A lead screw moves a wall printer's head in and out, and this part ties the screw's flanged brass nut to the head's arm. The nut has a 10.2 mm barrel, a 22 mm flange and four clearance holes for M3 on a 16 mm circle; the arm is an 8 mm plate whose face lies parallel to the screw, 13 mm from its axis, and it can be drilled wherever this part needs it. Thrust reaches 200 N in both directions, and 200 pieces a year are wanted.

What matters is holding the nut square to the screw, and a solid block does that without any bend to go out of angle. It is sawn from 6061 flat bar and milled to 26 x 12 x 36 mm, with the side against the arm square to the face under the flange, since a saw cut 0.1 mm out over those 12 mm would tilt the nut by half a degree. Then it is drilled and tapped in a jig.

The nut's barrel passes through a 10.4 mm hole in the middle, and its flange is held by M3 screws in threads that go right through. Half of the 26 mm is the 13 mm distance to the arm, so the block seats there with no packing.

Two M4 screws come through the arm into 10 mm deep threads, 26 mm apart. That places them outside the M3 holes, with nearly 4 mm of metal between, and it is why the block is 36 mm high. The thrust tips the block with 200 x 13 = 2.6 N m; over 6 mm from screw to edge that is about 220 N a screw.

The part in build123d (millimetres):

```python
"""Nut block."""

import math
from functools import cache
from build123d import *

X, Y, Z = Vector(1, 0, 0), Vector(0, 1, 0), Vector(0, 0, 1)


def grid(xs, ys, zs):
    """Every point with one of these x, y and z."""
    xs, ys, zs = (v if isinstance(v, (tuple, list)) else (v,) for v in (xs, ys, zs))
    return [Vector(x, y, z) for x in xs for y in ys for z in zs]


def pair(middle, pitch):
    return (middle - pitch / 2, middle + pitch / 2)


def moved(points, by):
    return [Vector(p) + by for p in points]


PITCH = {3: 0.5, 4: 0.7, 5: 0.8, 6: 1, 8: 1.25}
TAP_DRILL = {3: 2.5, 4: 3.3, 5: 4.2, 6: 5, 8: 6.8}
WIDE = 60
MAST_X = 230
MAST_FACE = MAST_X - WIDE / 2
GUIDE_H = 28
CARRIAGE = Vector(32, 305, 1485)
HOOD_W = MAST_FACE - GUIDE_H - CARRIAGE.X
PLATE_T = 8
PLATE_X = HOOD_W - PLATE_T
SLIDE_H = 13
SCREW_AT = Vector(98, 45, -39)
ARM_BACK = PLATE_X - SLIDE_H
ARM_X = ARM_BACK - PLATE_T
NUT_BLOCK_T = 12
NUT_BLOCK_HOLES = pair(0, 26)
NUT_HOLES = pair(0, 16 * math.sqrt(0.5))
CUT, STANDING = Mode.SUBTRACT, (Align.CENTER, Align.CENTER, Align.MIN)


def plane(at=(0, 0, 0), way=Z, across=None):
    """A work plane that faces along way, with its x along across."""
    return Plane(origin=at, x_dir=across if across is not None else Y if abs(way.X) > 0.5 else X, z_dir=way)


def spots(points, way=Z, across=None):
    return [plane(p, way, across).location for p in points]


def block(xs, ys, zs, mode=Mode.ADD):
    with Locations((min(xs), min(ys), min(zs))):
        Box(*(abs(v[1] - v[0]) for v in (xs, ys, zs)), align=Align.MIN, mode=mode)


def rods(points, way, d, length, mode=Mode.ADD):
    with Locations(*spots(points, way)):
        Cylinder(d / 2, length, align=STANDING, mode=mode)


def holes(points, way, d, depth):
    rods(points, way, d, depth, CUT)


def blind(points, way, d, depth):
    """Holes that end in the drill's point."""
    holes(points, way, d, depth)
    with Locations(*spots(moved(points, way * depth), way)):
        Cone(d / 2, 0, d / 2 / math.tan(math.radians(59)), align=STANDING, mode=CUT)


def tapped(points, way, d, depth):
    """Blind threads, drilled three pitches deeper."""
    holes(points, way, d, depth)
    blind(points, way, TAP_DRILL[d], depth + 3 * PITCH[d])


@cache
def make_nut_block():
    """From the middle of the face that takes the nut's flange."""
    seat = ARM_X - SCREW_AT.X
    with BuildPart() as piece:
        block(pair(0, 2 * seat), (0, NUT_BLOCK_T), pair(0, 36))
        holes([Y * 0], Y, 10.4, NUT_BLOCK_T)
        holes(grid(NUT_HOLES, 0, NUT_HOLES), Y, 3, NUT_BLOCK_T)
        tapped(grid(seat, NUT_BLOCK_T / 2, NUT_BLOCK_HOLES), -X, 4, 10)
    return piece.part


result = make_nut_block()
```
